A wound stator needs an insulating end piece on each face of its steel stack, to carry the end turns of twelve coils. The same piece goes on both ends, so 4,000 a year. z = 0 is the stack's face, with one tooth at 0 degrees.

- Stack: 30 mm bore, twelve teeth 3.8 mm wide, yoke from 24 mm radius outward. From the bore to 16.2 mm radius the teeth widen into shoes, with slot mouths of 2.2 mm between them.
- Each slot is lined with 0.2 mm polyester film, put in after this piece and before winding. It covers the steel beside the teeth and stands 1.6 mm out of the stack's face.
- Two 1.2 mm holes for location, 25 mm out at 120 and 300 degrees.
- Six dimples, 1.5 mm across and up to 0.25 mm high, 24 mm out at 30 degrees and every 60 from there.
- Each tooth takes 46 turns of 0.52 mm wire between 16.9 and 23.7 mm radius, piled 2.2 mm high, laid by a 1.4 mm needle that enters from the bore.
- At one end a flat ring board, 32 mm inside and 48 outside, rests on the piece, clear of the wire.
- Surroundings: 52 mm bore; 100 degrees C; dipped in resin after winding.

The piece must stay stiff under wire tension, insulate at 100 degrees C and repeat twelve small features, which suits a moulding in glass-filled, flame-retardant PBT. It parts on the stack's face, and rim, horns and ribs have 0.5 degrees of draft away from it. The saddles' sides, the pegs and the pockets have the same, since straight ones would drag in the mould. It narrows them by less than 0.02 mm a side.

A saddle 2 mm high covers each tooth at the tooth's own width. Its top edges are rounded to 0.4 mm to spare the enamel. At the bore a horn 5.3 mm wide keeps the turns off the rotor. Neighbouring horns stand 2.8 mm apart at the bore, so the needle passes. At the yoke a rim 51.5 mm across holds the turns from outside.

The turns reach 2 + 2.2 = 4.2 mm. Horns and rim are 4.7 mm high, and ribs behind the horns carry the board 0.5 mm above the wire.

Two 1 mm pegs with chamfered tips find the holes. Pockets 0.5 mm deep clear the dimples, so the piece lies flat. The gate sits on a 0.5 mm flat, which keeps its vestige inside the round of the rim.

The model, in build123d:

```python
"""Insulator. A ring over one end of the stack, z = 0 on the stack's face; two pegs locate it."""

from math import cos, radians, sin
from build123d import *

LEAD_IN, EDGE_BREAK = 0.5, 0.3
MOULDED_PLAY = 0.25  # between a moulding and what it takes
GATE_FLAT = 0.5  # a flat so deep in a moulded rim keeps the gate's vestige out of the bore round it
SLOTS = 12
TOOTH_W = 3.8
SHOE_R = 16.2
YOKE_R = 24
DIMPLE_D, DIMPLE_H = 1.5, 0.25  # in the roots of the teeth
STACK_HOLE_R = 25
STACK_HOLE_ANGLE = 120
STACK_PEG_D = 1
STACK_PEG_H = 2
INSULATOR_OD, INSULATOR_ID, INSULATOR_RISE, INSULATOR_DRAFT = 51.5, 30.6, 4.7, 0.5
SADDLE_H, SADDLE_R, HORN_W, HORN_RIB_W = 2, 0.4, 5.3, 3
COIL_INSIDE = 16.9


def polar(r, angle):
    return r * cos(radians(angle)), r * sin(radians(angle))


DIMPLES = [polar(YOKE_R, (2 * k + 1) * 360 / SLOTS) for k in range(SLOTS // 2)]
STACK_HOLES = [polar(STACK_HOLE_R, STACK_HOLE_ANGLE + a) for a in (0, 180)]


def circles(places, d, plane=Plane.XY):
    with BuildSketch(plane) as sketch:
        with Locations(*places):
            Circle(d / 2)
    return sketch.sketch


def gate_plane(d):
    """The flat for the gate, on the +x side of a rim that is d across."""
    return Plane.YZ.offset(d / 2 - GATE_FLAT)


def tooth_saddle():
    """What the insulator lays on the tooth along +x: a saddle for the end turns, and a horn that keeps them from the bore."""
    with BuildPart() as saddle:
        with BuildSketch():
            with Locations((INSULATOR_ID / 2, 0)):
                Rectangle(SHOE_R - INSULATOR_ID / 2, HORN_W, align=(Align.MIN, Align.CENTER))
                Rectangle(COIL_INSIDE - INSULATOR_ID / 2, HORN_RIB_W, align=(Align.MIN, Align.CENTER))
        extrude(amount=INSULATOR_RISE)
        draft(saddle.faces().filter_by(Plane.XY, reverse=True), Plane.XY, INSULATOR_DRAFT)
        with BuildSketch(Plane.YZ.offset(SHOE_R - LEAD_IN)) as section:
            Trapezoid(TOOTH_W, SADDLE_H, 90 - INSULATOR_DRAFT, align=(Align.CENTER, Align.MIN))
            fillet(section.vertices().group_by(Axis.Y)[-1], SADDLE_R)
        extrude(amount=YOKE_R - SHOE_R + 2 * LEAD_IN)
    return saddle.part


with BuildPart() as insulator:
    with BuildSketch():
        Circle(INSULATOR_OD / 2)
        RegularPolygon(YOKE_R, SLOTS, major_radius=False, rotation=180 / SLOTS, mode=Mode.SUBTRACT)
        split(bisect_by=gate_plane(INSULATOR_OD), keep=Keep.BOTTOM)
    extrude(amount=INSULATOR_RISE)
    draft(insulator.faces().filter_by(Plane.XY, reverse=True), Plane.XY, INSULATOR_DRAFT)
    with PolarLocations(0, SLOTS):
        add(tooth_saddle())
    extrude(circles(DIMPLES, DIMPLE_D + 2 * MOULDED_PLAY), 2 * DIMPLE_H, taper=INSULATOR_DRAFT, mode=Mode.SUBTRACT)
    peg_lean = STACK_PEG_H * sin(radians(INSULATOR_DRAFT))  # what the draft takes off a peg's radius at its tip
    with Locations(*STACK_HOLES):
        Cone(STACK_PEG_D / 2 - peg_lean, STACK_PEG_D / 2, STACK_PEG_H, align=(Align.CENTER, Align.CENTER, Align.MAX))
    chamfer(insulator.edges().group_by(Axis.Z)[0], EDGE_BREAK)

result = insulator.part
```
